- Carries air from a trumpet's valve casing into a slide tube.
- Datum: the casing's axis at the port's height; x toward the bell, z to the player's right.
- Casing: 20 mm outside, 11 mm port facing 125° round from x toward +z. The port's flat seat is 13.25 mm across, 9.2 mm from the axis.
- Slide tube: parallel to x, centred at z = 25; its mouth is at x = -2.6, with a socket 12.1 mm in bore and 4 mm deep, open toward -x.
- An identical connection sits 20 mm above or below, so stay within 10 mm either side of the centre plane.
- Loads: up to 10 N along the slide tube when the slide is pulled; 0.2 bar inside.
- Warm, wet breath. Both ends are soldered.
- Two per instrument, 1,000 a year.

Between port and socket the air must turn 125° within 25 mm of the casing's axis. A centre-line radius of 7.5 mm does it, after a straight run to 16.1 mm from the axis. That is only 0.6 of the 13 mm outside diameter, too tight to bend in tube, so the piece is lost-wax cast in brass with an 11 mm bore and a 1 mm wall.

The casing end is cut as a saddle. It bears on the flat of the seat and wraps the round casing at its sides, which locates it for soldering.

The other end is machined to a spigot 12 mm outside and 4 mm long. Its bore drops to 10.4 mm so that 0.8 mm of wall is left to cut, and a 0.5 mm cone leads the air into it. The 13 mm body leaves 7 mm clear to the next connection.

The model, in FreeCAD:

```python
"""First knuckle."""

from math import cos, radians, sin, sqrt

import FreeCAD as App
import Part
from FreeCAD import Vector

TUBE = 12
BORE = 11
LAP = 4
KNUCKLE, KNUCKLE_R = 13, 7.5  # bends under 1.3 diameters are lost-wax cast with a wall of 1
SPIGOT_BORE, SPIGOT_CONE = 10.4, 0.5  # a cut spigot keeps a wall of 0.8; a cone behind its shoulder leads into it
SEAT_FLOOR = 9.2
SOLDER = 0.02
CASING = 20
LOOP_ANGLE = -125
RIGHT = 25

FIRST_WAY = Vector(cos(radians(LOOP_ANGLE)), 0, -sin(radians(LOOP_ANGLE)))
FIRST_REACH = (RIGHT - KNUCKLE_R * (1 - FIRST_WAY.x)) / FIRST_WAY.z
START = FIRST_WAY * (CASING / 4)

# A knuckle about the casing's axis, straight out to reach, then bent level.
reach = FIRST_WAY * FIRST_REACH
ring = Part.Face(
    [Part.Wire(Part.makeCircle(d / 2, reach, FIRST_WAY)) for d in (KNUCKLE, BORE)],
    "Part::FaceMakerBullseye",
)
straight = ring.extrude(START - reach)
bend_centre = Vector(reach.x + KNUCKLE_R * FIRST_WAY.z, 0, RIGHT - KNUCKLE_R)
bend = ring.revolve(bend_centre, Vector(0, 1, 0), -LOOP_ANGLE)

# The end that goes into a sleeve, with its shoulder at the end of the centre line.
shoulder = bend_centre.x + SPIGOT_CONE
profile = [
    (-SPIGOT_CONE, BORE / 2),
    (-SPIGOT_CONE, KNUCKLE / 2),
    (0, KNUCKLE / 2),
    (0, TUBE / 2),
    (LAP, TUBE / 2),
    (LAP, SPIGOT_BORE / 2),
    (0, SPIGOT_BORE / 2),
    (-SPIGOT_CONE, BORE / 2),
]
spigot = Part.Face(
    Part.makePolygon([Vector(shoulder + x, 0, RIGHT + r) for x, r in profile])
).revolve(Vector(shoulder, 0, RIGHT), Vector(1, 0, 0), 360)

# What a knuckle sits on: a casing along Y, and the floor of the seat that looks that way.
casing_r = CASING / 2 + SOLDER
floor = SEAT_FLOOR + SOLDER
half_floor = sqrt(casing_r**2 - floor**2)
across = Vector(FIRST_WAY.z, 0, -FIRST_WAY.x)
end = Vector(0, -CASING, 0)
floor_a = end + FIRST_WAY * floor + across * half_floor
floor_b = end + FIRST_WAY * floor - across * half_floor
casing_body = Part.Face(
    Part.Wire([
        Part.Arc(floor_a, end - FIRST_WAY * casing_r, floor_b).toShape(),
        Part.LineSegment(floor_b, floor_a).toShape(),
    ])
).extrude(Vector(0, 2 * CASING, 0))

result = straight.multiFuse([bend, spigot]).cut(casing_body)
Part.show(result)
```
